Ten a year of this plate are needed. It joins the left shank bar of an exoskeleton to a sprung ankle joint. Datum: ankle axis, x backward, y up, z outward from the bar's face.

The bar is 32 mm wide with its middle at x = 22. Two M5 screws come through it from behind at y = 45 and 65.

The joint's housing, 62 mm across with a 52 mm bore, sits on z = 11. It has three M2.5 threads on a 57 mm circle at 0, 90 and 180°, and holes for two 3 mm dowels on that circle at 45 and 135°. The 10 mm axle runs in a flanged bush, 12 mm outside and 6 mm long under an 18 mm flange, which lies on z = 12. The axle's 24 mm collar starts just above it.

A torsion spring round the collar fills z = 7.3 to 17.7, and its legs sweep to 23.9 mm from the axis. One leg pulls on a 3 mm pin at x = 0, y = 22, which must reach z = 17.8. The stops can take a blow of 45 N m, and standing on the foot's inner edge puts up to 70 N m sideways on the joint. Sweat and rain reach it.

The spring needs room below the housing's seat, so I mill the plate from 7075, 11 mm thick at the bar, and anodise it. The outline is a 64 mm disc drawn out to a 32 mm wide end that covers the bar.

A ring-shaped well, 24 to 49 mm across with its floor at z = 7, takes the lower part of the spring with 0.3 mm to spare. The boss left in its middle continues the collar's diameter, so the coil can't drop inside it, and holds the bush. Round the well a 1 mm rim, 51.95 mm across, centres the housing.

The 45 N m blow goes through the two dowels: 45 / (2 × 0.0285) = 0.8 kN each. They are pressed 4 mm deep, and the three M2.5 screws only clamp. The spring's pin is pressed into the floor.

The bar's screws stand 20 mm apart, so the same blow is 2.25 kN on each. Sideways, 70 N m on the section through the lower one is about 85 MPa.

The model, in FreeCAD:

```python
"""Left ankle plate. The bar's face, z = 0 in the brief, lies at z = 9 here; x and y are the same."""

import math
import FreeCAD as App
import Part
from FreeCAD import Vector

ANKLE_X = 2
PLATE_FACE = -4
DOWEL_L = 8
PIN_SEAT = {3: 2.99, 4: 3.98, 8: 7.97}
BAR_X = 24
BAR_W = 32
BAR_T = 13
BAR_TOP = PLATE_FACE + BAR_T
SHANK_LOCKS = (45, 65)
ANKLE_D = 62
ANKLE_FACE = 20
ANKLE_ROOM_D = 52
ANKLE_SEAT = 16
ANKLE_EDGE = 0.8
ANKLE_PCD, ANKLE_ARBOR = 57, 24
AXLE_BUSH, AXLE_FLANGES = (10, 12, 7, 18), (ANKLE_FACE + 1, 38.1)  # bore, outside, length, flange; the faces that they lie on
SPRING_PIN_R = 22
SPRING_WELL_D = 49
SPRING_FLOOR = 16
CLEAR = {2: 2.4, 2.5: 2.9, 3: 3.4, 4: 4.5, 5: 5.5, 10: 11}
LEAD_IN = 0.4


def polar(r, angle):
    return r * math.cos(math.radians(angle)), r * math.sin(math.radians(angle))


def circle_of(pcd, count, start=0):
    return [polar(pcd / 2, start + 360 * k / count) for k in range(count)]


def contour(circles):
    """The face inside a line drawn taut anticlockwise round circles (x, y, r)."""
    rings = [(Vector(x, y, 0), r) for x, y, r in circles]
    following = rings[1:] + rings[:1]
    spans = []
    for (a, ra), (b, rb) in zip(rings, following):
        length = (b - a).Length
        way, lean = (b - a) * (1 / length), (ra - rb) / length
        out = way * lean + Vector(way.y, -way.x, 0) * math.sqrt(1 - lean ** 2)
        spans.append((a + out * ra, b + out * rb))
    edges = []
    for (start, end), (onward, _), (centre, r) in zip(spans, spans[1:] + spans[:1], following):
        edges.append(Part.LineSegment(start, end).toShape())
        first = math.degrees(math.atan2(end.y - centre.y, end.x - centre.x))
        last = math.degrees(math.atan2(onward.y - centre.y, onward.x - centre.x))
        middle = centre + Vector(*polar(r, first + (last - first) % 360 / 2), 0)
        edges.append(Part.Arc(end, middle, onward).toShape())
    return Part.Face(Part.Wire(edges))


def slab(face, z0, z1):
    return face.translated(Vector(0, 0, z0)).extrude(Vector(0, 0, z1 - z0))


def disc(d, z0, z1, x=0, y=0):
    return Part.makeCylinder(d / 2, z1 - z0, Vector(x, y, z0))


def drill(body, points, d, z0, z1):
    for x, y in points:
        body = body.cut(disc(d, z0, z1, x, y))
    return body


def seat(body, d, z, depth):
    """A bore with a lead-in."""
    body = drill(body, [(0, 0)], d, z - depth, z)
    return body.cut(Part.makeCone(d / 2, d / 2 + LEAD_IN, LEAD_IN, Vector(0, 0, z - LEAD_IN)))


ANKLE_SCREWS = circle_of(ANKLE_PCD, 4)[:3]
ANKLE_DOWELS = circle_of(ANKLE_PCD, 4, 45)[:2]  # they take the blow of the stops, 0.8 kN each at 45 N m

plate = slab(contour([(0, 0, ANKLE_D / 2 + 1), (BAR_X - ANKLE_X, SHANK_LOCKS[1], BAR_W / 2)]), BAR_TOP, ANKLE_FACE)
plate = plate.makeChamfer(ANKLE_EDGE, [e for e in plate.Edges if abs(e.CenterOfMass.z - BAR_TOP) < 0.01])
plate = plate.fuse(disc(ANKLE_ROOM_D - 0.05, ANKLE_FACE, ANKLE_FACE + 1)).removeSplitter()

# well for the spring, round a boss that carries on its arbor
well = disc(SPRING_WELL_D, SPRING_FLOOR, SPRING_FLOOR + ANKLE_FACE)
well = well.cut(disc(ANKLE_ARBOR, SPRING_FLOOR, SPRING_FLOOR + ANKLE_FACE))
plate = plate.cut(well)

plate = seat(plate, AXLE_BUSH[1], AXLE_FLANGES[0], AXLE_BUSH[2] - 0.7)
plate = drill(plate, [(0, SPRING_PIN_R)], PIN_SEAT[3], 0, SPRING_FLOOR)
plate = drill(plate, ANKLE_DOWELS, PIN_SEAT[3], ANKLE_FACE - DOWEL_L / 2, ANKLE_FACE)
plate = drill(plate, ANKLE_SCREWS, 4.8, BAR_TOP, ANKLE_SEAT)
plate = drill(plate, ANKLE_SCREWS, CLEAR[2.5], BAR_TOP, BAR_TOP + ANKLE_FACE)
plate = drill(plate, [(BAR_X - ANKLE_X, y) for y in SHANK_LOCKS], 5, BAR_TOP, BAR_TOP + ANKLE_FACE)

result = plate.removeSplitter()
Part.show(result)
```
